- A fixed lining for the cables through a robot's hollow forearm drive; it also keeps the grease in.
- Datum: outer face of the gear cover, positive into the drive.
- Cover: bore Ø54.04; three M4 threads on Ø71; O-ring round the bore, 59 mm inside.
- Drive: turns round the tube in a Ø55 bore, up to 1650 rpm, as far as 122 mm.
- Shaft seal 54 × 70 × 8, from 124 to 132 mm, turns with the forearm at up to 330°/s. It is pushed on over the free end.
- Inside: a cable divider with collars Ø49.6 and Ø47.6, entered from the cover's side. The larger must stop at 10 mm.
- Behind the larger collar, from 0 to 6 mm, a rubber ring of Ø51 is pressed into the tube. It grips the leads that lie round the divider, so they keep still and clear of the tube's wall; the torch cable runs inside the divider.
- Yearly need: 300.

Between a Ø55 bore that spins and a Ø47.6 divider there is room for only a thin wall. I turn the tube to Ø54 outside and 48 inside: 3 mm of wall, with 0.5 mm to the spinning bore.

It is aluminium 6061, hard anodised, because the seal's lip runs on the outside. Inside, no cable rubs on it. At 55 rpm the lip slides at only 0.16 m/s.

The tube reaches 139 mm, past the seal. Its last 5 mm are a cone, so the lip slides on without being cut.

At the other end a flange, Ø80 × 5, covers the O-ring and takes three M4 screws. A Ø50 counterbore from there ends at 10 mm and makes the shoulder for the divider's larger collar.

The model, in CadQuery:

```python
"""J4 tube."""

import cadquery as cq

CLEAR = {3: 3.4, 4: 4.5, 5: 5.5, 6: 6.6, 8: 9, 10: 11, 12: 13.5, 16: 17.5}

SEAL_CONE = (3.6, 5)  # off the diameter, and the length, of a 20 degree lead-in for a seal's lip, DIN 3760
BARREL_X = (120, 148, 190)
GEAR_COVER_T = 8
J4_TUBE_D, J4_TUBE_BORE, J4_TUBE_FLANGE, J4_TUBE_END = 54, 48, (80, 5), 251
DIVIDER_SEAT = (50, 15)
J4_TUBE_RING = 71
OUTER_LEAD, INNER_LEAD = 0.5, 0.3

GEAR_COVER_X = BARREL_X[0] - GEAR_COVER_T

bottom = -J4_TUBE_FLANGE[1]
top = J4_TUBE_END - GEAR_COVER_X
seat_end = bottom + DIVIDER_SEAT[1]
flange_r = J4_TUBE_FLANGE[0] / 2
tube_r = J4_TUBE_D / 2
seat_r = DIVIDER_SEAT[0] / 2
bore_r = J4_TUBE_BORE / 2

J4_TUBE_OUTSIDE = [
    (flange_r - OUTER_LEAD, bottom),
    (flange_r, bottom + OUTER_LEAD),
    (flange_r, -OUTER_LEAD),
    (flange_r - OUTER_LEAD, 0),
    (tube_r, 0),
    (tube_r, top - SEAL_CONE[1]),
    (tube_r - SEAL_CONE[0] / 2, top),
]
J4_TUBE_INSIDE = [
    (seat_r + INNER_LEAD, bottom),
    (seat_r, bottom + INNER_LEAD),
    (seat_r, seat_end),
    (bore_r + INNER_LEAD, seat_end),
    (bore_r, seat_end + INNER_LEAD),
    (bore_r, top - INNER_LEAD),
    (bore_r + INNER_LEAD, top),
]

tube = (
    cq.Workplane("XZ")
    .polyline(J4_TUBE_OUTSIDE + J4_TUBE_INSIDE[::-1])
    .close()
    .revolve(360, (0, 0), (0, 1))
)

holes = (
    cq.Workplane("XY", origin=(0, 0, bottom))
    .polarArray(J4_TUBE_RING / 2, 90, 360, 3)
    .circle(CLEAR[4] / 2)
    .extrude(J4_TUBE_FLANGE[1])
)

result = tube.cut(holes)
```
